- Holds the foot of a fixed axle in the glass-filled nylon floor of a small gearbox.
- Datum: the floor's underside, on the axle's line.
- The axle is a hardened, ground pin of 2.17 mm. It must stay tight.
- A motor's face lies against the underside, so nothing may reach below 0.
- The floor's top is at 1.4 mm. A gear's hub, 3.9 mm across, turns on this part's upper face at 1.5 mm; the gear's wheel, 15.7 mm across, sweeps 0.1 mm above that face.
- The floor is free of other features for 9 mm across, and will be moulded to suit.
- The axle pushes sideways with about 220 N at stall. Greased, inside a closed case.
- 20,000 a year.

Pressed straight into the nylon, the pin would bear on 2.17 × 1.4 mm, and 220 N would be 72 MPa on a plastic that creeps. The bush spreads this over a 5 mm body and a 7 mm flange, 0.6 mm thick: about 7.5 mm² in the floor and 29 MPa.

It is turned from free-cutting brass bar. Brass also makes a good thrust face for the gear's hub.

The flange is at the top, where the gear runs. Its rim is knurled and bites into the floor, and 7 mm is the size over the crests. The whole bush is 1.4 mm long, from 1.5 down to 0.1 mm, so it stays clear of the motor's face.

The bore is 2.15 mm, which grips the pin by 0.02 mm. Edges are broken by 0.1 mm, but for the flange's lower one, and the bore has the same lead-in at both ends, to start the pin.

CAD program (build123d, mm):

```python
"""Deck bush, drawn upside down: z = 0 is the flange's face, 1.5 mm above the floor's underside, and z runs down into the floor."""

from collections import namedtuple
from build123d import *

Bush = namedtuple("Bush", "flange body length bore")
DECK_BUSH = Bush(7, 5, 1.4, 2.15)
FLANGE_L = 0.6
EDGE = 0.1


def bored(outside, bore, lead=EDGE):
    """The half section of a blank with that outside, listed from z = 0 up, and a through bore with a lead-in at each end."""
    length = outside[-1][1]
    return [*outside, (bore + 2 * lead, length), (bore, length - lead), (bore, lead), (bore + 2 * lead, 0)]


def flanged(bush):
    return [(bush.flange - 2 * EDGE, 0), (bush.flange, EDGE), (bush.flange, FLANGE_L), (bush.body, FLANGE_L), (bush.body, bush.length - EDGE), (bush.body - 2 * EDGE, bush.length)]


profile = bored(flanged(DECK_BUSH), DECK_BUSH.bore)

with BuildPart() as blank:
    with BuildSketch(Plane.XZ):
        Polygon(*[(d / 2, z) for d, z in profile], align=None)
    revolve(axis=Axis.Z)

result = blank.part
```
